A plastic cover must seal to IP65 against the flat aluminium end of a motor, at up to about 95 °C. Stops on the cover hold the joint open by 0.8 mm. Seen from the cover, and with places taken from the motor's axis, a 46.2 mm round boss passes through the joint. Four bolt heads with 5.6 mm washers stand at (17, 26.8) and its quarter turns, and four round stops, 5 mm across, at (-17.2, 25.5) and its quarter turns. The cover's rim presses on a band about 2 mm wide, which passes between the boss and these eight places and follows the outline's edge along the middle of each side. Its outline is a 59.4 mm square with relieved corners. Make 50,000 a year.

The gap is fixed at 0.8 mm, so thickness alone sets the squeeze. A 1 mm NBR sheet is compressed by a fifth. The part is flat, and a steel-rule die cuts it in one stroke.

The hole is 46.2 mm, so the boss centres the gasket. With a 47.2 mm hole and 6.4 mm notches at the bolts, it could shift until the bolts' washers stop it at 0.4 mm. The rubber runs inward past the pressed band, but where the band follows the outline, such a shift would uncover 0.4 of its 2 mm. Notches of 5.4 mm would leave only 0.2 mm round the stops, so rubber could be caught under a stop and hold the joint open. The stops' notches are therefore 5.8 mm wide and leave 0.4 mm. The band is still 1.9 mm wide beside the stops. The gasket can still turn on the boss until the washers stop it. With 6.4 mm notches at the bolts, that would take the stops' notches 0.6 mm sideways, more than the 0.4 mm that they leave. So the bolts' notches are 5.8 mm wide too, which holds this movement to 0.15 mm.

Bolt heads and stops get notches 5.8 mm wide, open toward the corners. They lie outside the sealing band, so no screw hole needs a seal of its own. The narrowest rubber between a notch and the central hole is about 4.8 mm, enough to handle without tearing. The outline follows the cover's rim, and nothing stands out.

Turned over, the gasket still goes on with a slight twist, and each stop then lands on rubber, by about 0.8 mm. So a white dot, 2 mm across, marks the face that lies toward the cover. The dots are printed on the sheet before it is cut, one for each gasket. Each lies at the middle of a side, where about 4.6 mm of rubber inside the band stays unpressed, so no ink crosses the seal. The dot doesn't keep a turned gasket off the motor: the fitter must see it before the cover goes on.

The part in build123d (millimetres):

```python
"""Cover gasket. The origin is on the motor's axis, and z points toward the cover."""

from math import cos, radians, sin
from build123d import *

SQUARE = 60
ARM_HALF, ARM_R, RELIEF_R = 20.2, 1.3, 4.5
TIE_SPOT = (17, 26.8)
GASKET_T = 1
COVER_INSET = 0.3
BOSS_D = 46.2  # the motor's boss, which centres the gasket
HEAD_NOTCH_W = 5.8  # close round the bolts' washers, which keep the gasket from turning
FOOT_NOTCH_W = 5.8
COVER_SPOT = (-17.2, 25.5)


def turned(point, angle):
    a = radians(angle)
    return (point[0] * cos(a) - point[1] * sin(a), point[0] * sin(a) + point[1] * cos(a))


def outline(corners):
    """A face through corners (x, y) or (x, y, radius)."""
    points = [c[:2] for c in corners]
    clockwise = sum(a[0] * b[1] - a[1] * b[0] for a, b in zip(points, points[1:] + points[:1])) < 0
    with BuildSketch() as sketch:
        Polygon(*(points[::-1] if clockwise else points), align=None)
        for x, y, radius in (c for c in corners if len(c) == 3):
            fillet(sketch.vertices().sort_by_distance((x, y, 0))[0], radius)
    return sketch.sketch


def frame_corners(inset=0):
    """The motor's square outline with relieved corners, drawn in by the inset."""
    far, near = SQUARE / 2 - inset, ARM_HALF - inset
    quarter = [(far, near, ARM_R), (near, near, RELIEF_R + inset), (near, far, ARM_R)]
    return [(*turned(c, 90 * k), c[2]) for k in range(4) for c in quarter]


def corner_notch(spot, width):
    """Room round a bolt head or a stop at the side on +y, open to the nearest corner."""
    r = width / 2
    way = r if spot[0] > 0 else -r
    x, y = spot[0] - way, spot[1] - r
    return outline([(x, y, r), (x + 3 * way, y), (x + 3 * way, y + 3 * r), (x, y + 3 * r)])


section, notches = outline(frame_corners(COVER_INSET)), [corner_notch(TIE_SPOT, HEAD_NOTCH_W), corner_notch(COVER_SPOT, FOOT_NOTCH_W)]
with BuildPart() as part:
    with BuildSketch():
        add(section)
        Circle(BOSS_D / 2, mode=Mode.SUBTRACT)
        with PolarLocations(0, 4):
            add(notches, mode=Mode.SUBTRACT)
    extrude(amount=GASKET_T)  # the upper face carries the printed dot

result = part.part
```
